Design the piece that holds a 29 mm loudspeaker in the back of a toy robot. Measured from the speaker's seat, on its axis:

- the magnet, 14 mm across, ends 6 mm up;
- two bosses, 5 mm across with 1.8 mm pilot holes, stand 20.5 mm to either side and end 7.4 mm up;
- a foam pad, 12 × 8 mm and 2 mm thick when free, goes between magnet and clamp, and pushes back with about 1 N.

The pad must stay squeezed. The speaker must come out for repair with a screwdriver. Yearly need: 100,000.

The boss ends lie 1.4 mm above the magnet, so a flat strap across them squeezes the 2 mm pad by 0.6 mm without any step or bend. That makes it the simplest of mouldings: ABS, 48 × 8 × 1.4 mm, with corners of 3.5 mm.

Two 2.5 mm holes, 41 mm apart, let 2.3 mm tapping screws through to the pilots. The width equals the pad's.

Stiffness matters more than strength. With its ends held flat under the screw heads, 1 N in the middle bends the strap by 41³ / (192 × 2,200 × 1.83) = 0.09 mm, a small part of the squeeze. The stress is about 3 MPa at the screw holes, low enough for ABS under a lasting load.

CAD program (FreeCAD, mm):

```python
"""Speaker clamp. z = 0 is its underside, which lies on the bosses, 7.4 mm above the speaker's seat; the speaker's axis is x = y = 0."""

import FreeCAD as App
import Part
from FreeCAD import Vector

LEFT, RIGHT = 1, -1
CLEAR_D = 2.5

LUG_T = 1.4
SPEAKER_Y = 100.5
SPEAKER_SCREWS = [(side * 20.5, SPEAKER_Y) for side in (LEFT, RIGHT)]

width, height, radius = 2 * SPEAKER_SCREWS[0][0] + 7, 8, 3.5
z = 0
thickness = LUG_T
holes = [(x, 0) for x, _ in SPEAKER_SCREWS]
d = CLEAR_D

flat = Part.makeBox(width, height, thickness, Vector(-width / 2, -height / 2, z))
corners = [e for e in flat.Edges if e.BoundBox.ZLength > thickness / 2]
flat = flat.makeFillet(radius, corners)
for x, y in holes:
    flat = flat.cut(Part.makeCylinder(d / 2, thickness + 2, Vector(x, y, z - 1)))

result = flat
Part.show(result)
```
